- Joins two sizes of waveguide on one axis and passes 6 kW at 2.45 GHz with little reflection.
- Inlet, at 0 mm: WR340, bore 86.36 × 43.18 mm. The mating flange is 138 × 95 × 13 mm and has plain holes for M6 screws and nuts, at (0 and ±34.14, ±38.1) and (±59.53, ±17.04).
- Outlet, at 92 mm: WR284, bore 72.14 × 34.04 mm. The mating flange is 114 × 76 mm and has M6 threads at (0 and ±32.54, ±29.57) and (±48.61, ±14.68).
- Hole positions run from the axis, width first.
- All screws go in from this part's side: 35 mm long at the inlet, 25 mm at the outlet, with heads 10 mm wide and 6 mm high.
- The outlet joint is opened whenever the window is serviced.
- Dry air; 20 a year.

A direct jump between the two bores would reflect power, so I put one quarter-wave step between them. Its section is close to the geometric mean of the two: √(86.36 × 72.14) = 78.9 and √(43.18 × 34.04) = 38.3, made 79 × 38.5 mm. In a guide 79 mm wide the wave is 122.4 / √(1 − (122.4 / 158)²) = 194 mm long, so a quarter is 48 mm. The reflections from the step's two ends then largely cancel.

Body and both flanges are milled from one aluminium block, with no brazed joints to distort. The step is milled from the inlet, with 5.5 mm corners. The WR284 bore is wire-cut, which keeps its corners down to 0.5 mm.

Between the flanges the body narrows to 85 × 43 mm. The outlet's side screws need that: their heads come within 43.6 mm of the axis, 1.1 mm from the body. The flanges stand 67 mm apart, enough to insert a 35 mm screw with its head.

The model, in FreeCAD:

```python
"""Transition. WR340 to WR284, with a quarter-wave step."""

import FreeCAD as App
import Part
from FreeCAD import Vector

WR284 = (72.14, 34.04)
FLANGE_340, FLANGE_284 = (138, 95, 13), (114, 76, 12)  # CPR340, CPR284
BOLTS_340 = [(u, v) for u in (-34.14, 0, 34.14) for v in (-38.1, 38.1)] + [(u, v) for u in (-59.53, 59.53) for v in (-17.04, 17.04)]
BOLTS_284 = [(u, v) for u in (-32.54, 0, 32.54) for v in (-29.57, 29.57)] + [(u, v) for u in (-48.61, 48.61) for v in (-14.68, 14.68)]
TRANSITION_X = 142
CONVERTER_X = 234
GUIDE_STEP = (79, 38.5, 48)  # in the transition
CLEAR = {3: 3.4, 4: 4.5, 5: 5.5, 6: 6.6, 8: 9, 10: 11, 12: 13}


def block(x, y, z, r):
    """A box of size x by y, centred, between the limits z, with the upright edges rounded."""
    z0, z1 = z
    box = Part.makeBox(x, y, z1 - z0, Vector(-x / 2, -y / 2, z0))
    upright = [e for e in box.Edges if abs(e.tangentAt(e.FirstParameter).z) > 0.9]
    return box.makeFillet(r, upright)


def guide_flange(size, bolts, z=0, hole=CLEAR[6]):
    plate = block(size[0], size[1], (z, z + size[2]), r=9)
    return plate.cut([Part.makeCylinder(hole / 2, size[2], Vector(u, v, z)) for u, v in bolts])


length = CONVERTER_X - TRANSITION_X
body = block(85, 43, (0, length), r=3)
body = body.fuse([
    guide_flange(FLANGE_340, BOLTS_340),
    guide_flange(FLANGE_284, BOLTS_284, length - FLANGE_284[2]),
]).removeSplitter()
body = body.cut(block(*WR284, (0, length), r=0.5))
body = body.cut(block(*GUIDE_STEP[:2], (0, GUIDE_STEP[2]), r=5.5))

result = body.removeSplitter()
Part.show(result)
```
